- Lower part of a closed battery box on a classroom robot; 5,000 a year.
- Datum: middle of the underside, x rearward. Two M3 screws at x = -15 and 25 hold it to a deck. Room with lid: 46 wide, 27 high.
- Two 18650 cells, 18.4 x 65 with a 1.2 button, lying opposite ways. One put in backwards must make no circuit.
- Four spring clips, 8 wide and 2.0 inside the fold, sit over a 1.3 mm wall at z = 19.2. Their noses stand 1.5 off it loaded, 2.3 free.
- Charger board 12 x 39, underside z = 9.7, centred on x = -37.4. Facing forward: USB-C at y = 3.5, z = 8.1 (plug grip 12.35 x 6.5) and a switch lever at y = -12.7, z = 13.5. A lamp at y = 17.5 shines down from the board and must show at the front. The board's one screw hole, 2.2 mm, is at x = -40.2, y = -4.7.
- Thermistor bead, 2.4 mm, between and under the cells.
- Two 1.6 mm wires leave rearward and get tugged.
- A lid drops on and slides 5 mm rearward.

Ribs, windows and clip seats all come out of one ABS moulding, 90 x 43 mm with 1.3 mm walls. The sides stop at z = 14.5, where the lid takes over; the ends rise higher to guide and hold it.

Two bulkheads, 68 mm apart, carry the clips. Ribs beside each clip stop the cell's can, with 64.3 mm between them for a 63.8 mm can. That 0.5 mm of float is less than the springs' travel, so a knock doesn't break the circuit. At the plus ends the ribs stand 2.7 mm off the wall, ahead of the free spring. Only a button reaches it, and a reversed cell's flat end stays clear. Plus and minus are sunk in the floor.

Low cradles stop short of the side walls, so wires lie in the corners below the cells. Slots of 1.4 mm in the rear bulkhead pinch the 1.6 mm wires, but can't be trusted with their pull: the wires leave by a hole at z = 11.3, so a tug draws them up the open slots, which are 1.6 mm wide at that height. So a 2.5 mm cable tie goes round both wires ahead of the front bulkhead, before the charger board covers the place. A wire and the strap on both its sides make 1.6 + 2 x 1.0 = 3.6 mm, which can't pass the 2.3 mm gap beside the bulkhead.

The slots also cut off the rear bulkhead's two outer horns, which hold the lid's rear end down, and leave each a neck of 1.0 x 1.4 mm. Alone that is too weak: 5 N at the top, 6.1 mm up, would bend it at about 90 MPa, and ABS yields near 40. So ribs at y = 18.2 and -18.2 tie the horns to the rear wall. They rise from the floor, 1.1 mm thick there, to 0.2 mm below the horns' tops, and pass between the slots and the lid's rails. Neck and rib together are 0.8 x 4.1 mm, and the same 5 N bends them at less than 15 MPa.

The charger's screw post is tied to the front wall and the bulkhead against the push of the USB plug.

CAD program (FreeCAD, mm):

```python
"""Battery tray."""

import math
import FreeCAD as App
import Part
from FreeCAD import Vector

SIDES = (-1, 1)
DRAFT, PIN_DRAFT = 0.7, 0.55  # degrees, on moulded walls and in cored holes
SLOPE = math.tan(math.radians(DRAFT))
CORNER_R = 0.7  # half a wall, in the tray's inside corners
M3_HOLE = 3.2
PILOT = 1.6
PACK_L = 90
PACK_W = 43
PACK_H = 22
PACK_WALL = 1.3
PACK_SEAM = 14.5
PACK_R = 2.5
PACK_SCREW_X = (-15, 25)
LEAD_HOLE, LEAD_HOLE_D, VENT_AT, VENT_D = (-15, 11.3), 4, (9.5, 9), 2.5
LEAD_GRIP, LEAD_GRIP_Y, LEAD_GRIP_Z = 1.4, 16.8, 2.2  # slots in the rear bulkhead that pinch the wires
WIRE_WAY = 1.5  # between cradles and side walls, where the wires lie below the cells
LID_PLAY = 0.1
RAIL_W = 1.4
RAIL_H = 1.5
CELL_D, CELL_L, CELL_BUTTON, CELL_X, CELL_Y = 18.4, 65, 1.2, 5.7, 9.4  # 18650 cells
CELL_Z = PACK_WALL + CELL_D / 2
CRADLE_OFF = 25
CRADLE_T = 0.9
CRADLE_H = 6.5
CELL_PLAY = 0.3
STOP_T, STOP_H, STOP_LEAD_IN, CELL_FLOAT = 1.1, 16, (0.8, 2), 0.5
MARK, MARK_OFF = (6, 1, 0.3), 19  # plus and minus in the floor
CONTACT_T = 0.2
CONTACT_W = 8
CONTACT_TOP = 19.2
CONTACT_LEG = 7.5
CONTACT_ANGLE = 10
CONTACT_R = 1
CONTACT_NOSE = CONTACT_T + CONTACT_LEG * math.sin(math.radians(CONTACT_ANGLE))  # off the wall
BULKHEAD_T, BULKHEAD_H, BACK_RIB_W, BACK_RIB_Y = 1.3, 20.4, 1, 3  # walls that carry the contacts
BULKHEAD_OFF = CELL_L / 2 + CONTACT_NOSE + BULKHEAD_T / 2
HORN_RIB_T, HORN_RIB_Y = 1.1, 18.2  # between the wires' slots and the way of the lid's rails
CHARGER_X = -37.4
CHARGER_Z = 9.7
LAMP_Y, LAMP_WINDOW_D, LAMP_WINDOW_Z = 17.5, 3.5, 6.5  # the charging lamp shines down from the board
CHARGER_SCREW, CHARGER_RESTS = (-2.8, -4.7), ((4.6, 13.5), (-2, -18.4))
USB_Y = 3.5
USB_WINDOW = (9.8, 3.8)
USB_RECESS = (13, 7)
USB_FACE = -44.55
SWITCH_Y = -12.7
LEVER_SLOT = 5
BEAD_D = 2.4
BEAD_SLOT = 2.8
BEAD_Z = CELL_Z - math.sqrt(((CELL_D + BEAD_D) / 2) ** 2 - CELL_Y ** 2)
PCB = 1.6


def rectangle(length, width, at, r=0):
    """A level outline centred on `at`, with corners of radius r."""
    a, b = length / 2 - r, width / 2 - r
    corners = [at + Vector(i * a, j * b, 0) for i, j in ((1, 1), (-1, 1), (-1, -1), (1, -1))]
    if not r:
        return Part.makePolygon(corners + corners[:1])
    edges = []
    for i, corner in enumerate(corners):
        out = (Vector(r, 0, 0), Vector(0, r, 0), Vector(-r, 0, 0), Vector(0, -r, 0))
        leave = out[(i + 1) % 4]
        edges.append(Part.makeCircle(r, corner, Vector(0, 0, 1), 90 * i, 90 * i + 90))
        edges.append(Part.makeLine(corner + leave, corners[(i + 1) % 4] + leave))
    return Part.Wire(edges)


def drafted(length, width, height, at, draft, r=0):
    """A block from `at` up, or down if height is negative, which narrows by the draft."""
    inset = abs(height) * math.tan(math.radians(draft))
    start = rectangle(length, width, at, r)
    end = rectangle(length - 2 * inset, width - 2 * inset, at + Vector(0, 0, height), r - inset if r else 0)
    return Part.makeLoft([start, end], True, True)


def bar(width, height, y=0, z=0, slope=0, x=0, reach=PACK_L):
    """A bar along the box, `reach` each way from x, whose sides lean inwards by the slope."""
    low, high = width / 2, width / 2 - slope * height
    points = [(y - low, z), (y + low, z), (y + high, z + height), (y - high, z + height), (y - low, z)]
    outline = Part.makePolygon([Vector(x - reach, v, w) for v, w in points])
    return Part.Face(outline).extrude(Vector(2 * reach, 0, 0))


def cored(d, depth):
    """A moulded hole from z = 0 up, which widens by the least draft."""
    return Part.makeCone(d / 2, d / 2 + depth * math.tan(math.radians(PIN_DRAFT)), depth)


LID_INNER = PACK_W / 2 - PACK_WALL
BULKHEADS = [CELL_X + s * BULKHEAD_OFF for s in SIDES]
FRONT_WALL = -PACK_L / 2 + PACK_WALL / 2
FLOOR_EDGE = LID_INNER - SLOPE * (PACK_SEAM - PACK_WALL)
SWITCH_Z, USB_Z = CHARGER_Z + PCB + 2.2, CHARGER_Z - 1.6


def pack_section(inset, bottom):
    """The box's upper part, seen from its end."""
    top = PACK_H - inset
    section = bar(PACK_W - 2 * inset, top - bottom, z=bottom, slope=SLOPE)
    corners = [e for e in section.Edges if e.CenterOfMass.z > top - 0.01 and e.Length > PACK_L]
    return section.makeFillet(PACK_R - inset, corners)


def cross_wall(x, thick, outline):
    """A wall across the box, drafted on both faces, `thick` at the height of the contacts."""
    low = thick / 2 + SLOPE * (CONTACT_TOP - 0.5)
    high = low - SLOPE * PACK_H
    y = PACK_W / 2 - 0.5
    points = [(x - low, 0.5), (x + low, 0.5), (x + high, 0.5 + PACK_H), (x - high, 0.5 + PACK_H), (x - low, 0.5)]
    wall = Part.Face(Part.makePolygon([Vector(u, -y, w) for u, w in points])).extrude(Vector(0, 2 * y, 0))
    return wall.common(outline)


def usb_opening(x, size, r):
    """A rounded opening round the USB socket, from x towards the inside."""
    width, height = size
    opening = Part.makeBox(2 * PACK_WALL, width, height, Vector(x, USB_Y - width / 2, USB_Z - height / 2))
    return opening.makeFillet(r, [e for e in opening.Edges if e.BoundBox.XLength > PACK_WALL])


def end_hole(x, y, z, d):
    """A round hole through the end wall at x."""
    return Part.makeCylinder(d / 2, 2 * PACK_WALL, Vector(x - PACK_WALL, y, z), Vector(1, 0, 0))


def charger_windows():
    """One takes the mouth of a USB-C socket, 9 x 3.3, under the board; the other lets the charging lamp's light out."""
    return [
        usb_opening(FRONT_WALL - PACK_WALL, USB_WINDOW, 0.6),
        end_hole(FRONT_WALL, LAMP_Y, LAMP_WINDOW_Z, LAMP_WINDOW_D),
    ]


def plug_recess():
    return usb_opening(USB_FACE - 2 * PACK_WALL, USB_RECESS, 1)


def rear_holes():
    return [end_hole(-FRONT_WALL, *LEAD_HOLE, LEAD_HOLE_D), end_hole(-FRONT_WALL, *VENT_AT, VENT_D)]


def upright_slot(y, z, width, x=0, reach=PACK_L):
    """Seen from the box's end: open to the top, and drafted."""
    return bar(width, PACK_H, y, z, -SLOPE, x, reach)


def lever_notch():
    """The way down for the switch's lever; a tongue of the lid closes it above the seam."""
    return upright_slot(SWITCH_Y, SWITCH_Z - 1.1, LEVER_SLOT, FRONT_WALL, PACK_WALL)


def contact_seat(stop):
    """The ribs round one contact. x = 0 is the bulkhead's face, and the cell's end stops stand `stop` off it."""
    lead_in = Part.Face(Part.makePolygon([
        Vector(stop, -CONTACT_W, STOP_H),
        Vector(stop - STOP_LEAD_IN[0], -CONTACT_W, STOP_H),
        Vector(stop, -CONTACT_W, STOP_H - STOP_LEAD_IN[1]),
        Vector(stop, -CONTACT_W, STOP_H),
    ])).extrude(Vector(0, 2 * CONTACT_W, 0))
    stop_l = stop + BULKHEAD_T / 2
    rib_l = 2 * CONTACT_R - BULKHEAD_T / 2
    ribs = []
    for s in SIDES:
        at = Vector(stop - stop_l / 2, s * (CONTACT_W + CELL_PLAY + STOP_T) / 2, PACK_WALL)
        ribs += drafted(stop_l, STOP_T, STOP_H - PACK_WALL, at, PIN_DRAFT).cut(lead_in).Solids
        at = Vector(-BULKHEAD_T / 2 - rib_l / 2, s * BACK_RIB_Y, CONTACT_TOP)
        ribs.append(drafted(rib_l, BACK_RIB_W, PACK_WALL - CONTACT_TOP, at, -PIN_DRAFT))
    return Part.makeCompound(ribs)


seam = Vector(0, 0, PACK_SEAM)
inside_lid = pack_section(PACK_WALL + LID_PLAY, PACK_SEAM + RAIL_H + 2 * LID_PLAY).fuse([
    bar(2 * (LID_INNER - RAIL_W - LID_PLAY), PACK_H - 4),  # the lid's rails pass beside this
    bar(PACK_W - 1.5, PACK_SEAM),
]).removeSplitter()

tray = drafted(PACK_L, PACK_W, -PACK_SEAM, seam, DRAFT, 0.8)
tray = tray.makeFillet(0.6, [e for e in tray.Edges if e.CenterOfMass.z < 0.01])
tray = tray.cut(drafted(PACK_L - 2 * PACK_WALL, PACK_W - 2 * PACK_WALL, PACK_WALL - PACK_SEAM, seam, DRAFT))

# the wires are pushed down into these slots, which pinch them
rear_wall = inside_lid.cut([upright_slot(s * LEAD_GRIP_Y, LEAD_GRIP_Z, LEAD_GRIP) for s in SIDES])
# the wires pass beside it, but the cable tie round them can't, and takes their pull
front_wall = bar(2 * (LID_INNER - RAIL_W - 1), BULKHEAD_H, slope=SLOPE)
front_wall = front_wall.cut(upright_slot(0, BEAD_Z - BEAD_D / 2, BEAD_SLOT))
for x, outline in zip(BULKHEADS, (front_wall, rear_wall)):
    tray = tray.fuse(cross_wall(x, BULKHEAD_T, outline)).removeSplitter()
at_floor = [e for e in tray.Edges if abs(e.BoundBox.ZMin - PACK_WALL) < 0.01]
# round the floor and up the side walls
tray = tray.makeFillet(CORNER_R, [
    e for e in at_floor if e.CenterOfMass.z < PACK_WALL + 0.01 or abs(e.CenterOfMass.y) > FLOOR_EDGE
])

hull = drafted(PACK_L, PACK_W, PACK_H, seam, DRAFT, 0.8)
for x, outline in ((FRONT_WALL, inside_lid), (-FRONT_WALL, pack_section(0, PACK_SEAM))):  # end walls
    wall = drafted(PACK_WALL, PACK_W, PACK_H - PACK_SEAM, Vector(x, 0, PACK_SEAM), DRAFT)
    tray = tray.fuse(wall.common(outline).common(hull)).removeSplitter()

for end, x in zip(SIDES, BULKHEADS):
    for s in SIDES:
        plus = s != end
        seat = contact_seat(CONTACT_NOSE + (CELL_BUTTON if plus else -CELL_FLOAT))
        place = App.Placement(
            Vector(x - end * BULKHEAD_T / 2, s * CELL_Y, 0), App.Rotation(Vector(0, 0, 1), 90 + 90 * end)
        )
        tray = tray.fuse(seat.transformed(place.toMatrix()).Solids).removeSplitter()
        # notch that locates the contact
        notch_w = CONTACT_W + CELL_PLAY
        cuts = [Part.makeBox(
            2 * BULKHEAD_T, notch_w, PACK_H, Vector(x - BULKHEAD_T, s * CELL_Y - notch_w / 2, CONTACT_TOP)
        )]
        length, width, depth = MARK
        for a, b in ((width, length), (length, width))[:2 if plus else 1]:
            corner = Vector(CELL_X + end * MARK_OFF - a / 2, s * CELL_Y - b / 2, PACK_WALL - depth)
            cuts.append(Part.makeBox(a, b, depth, corner))
        tray = tray.cut(cuts).removeSplitter()

cradle = bar(2 * (FLOOR_EDGE - WIRE_WAY), CRADLE_H, slope=SLOPE)
for s in SIDES:
    cradle = cradle.cut(Part.makeCylinder(
        CELL_D / 2 + CELL_PLAY / 2, 2 * PACK_L, Vector(-PACK_L, s * CELL_Y, CELL_Z), Vector(1, 0, 0)
    ))
    cradle = cradle.cut(bar(CELL_D / 2, CELL_D + 1, s * CELL_Y, CELL_Z - (CELL_D + 1) / 2))
cradle = cradle.cut(bar(2 * CELL_Y, 1, z=CRADLE_H - 1))
for s in SIDES:
    tray = tray.fuse(cross_wall(CELL_X + s * CRADLE_OFF, CRADLE_T - 0.2, cradle)).removeSplitter()

for s in SIDES:  # tie the rear bulkhead's horns to the rear wall
    at = Vector((BULKHEADS[1] - FRONT_WALL) / 2, s * HORN_RIB_Y, 0.9)
    tie = drafted(-FRONT_WALL - BULKHEADS[1], HORN_RIB_T, BULKHEAD_H - 0.9, at, PIN_DRAFT)
    tray = tray.fuse(tie).removeSplitter()

post_x, post_y = CHARGER_X + CHARGER_SCREW[0], CHARGER_SCREW[1]
tray = tray.fuse(Part.makeCone(2.3, 2.1, CHARGER_Z - 0.9, Vector(post_x, post_y, 0.9))).removeSplitter()
# ties that post to both walls, against the plug's push
at = Vector((BULKHEADS[0] + FRONT_WALL) / 2, post_y, 0.9)
tie = drafted(BULKHEADS[0] - FRONT_WALL, CRADLE_T + 0.1, CHARGER_Z / 2, at, DRAFT)
tray = tray.fuse(tie).removeSplitter()
tray = tray.cut(cored(PILOT - 0.05, 6).translated(Vector(post_x, post_y, CHARGER_Z - 6)))
tray = tray.fuse([
    Part.makeCone(1, 0.8, CHARGER_Z - 0.9, Vector(CHARGER_X + x, y, 0.9)) for x, y in CHARGER_RESTS
]).removeSplitter()
tray = tray.cut([Part.makeCylinder(M3_HOLE / 2, PACK_WALL, Vector(x, 0, 0)) for x in PACK_SCREW_X])
tray = tray.cut(charger_windows())
tray = tray.cut(plug_recess())
tray = tray.cut(lever_notch())
tray = tray.cut(rear_holes())

result = tray.removeSplitter()
Part.show(result)
```
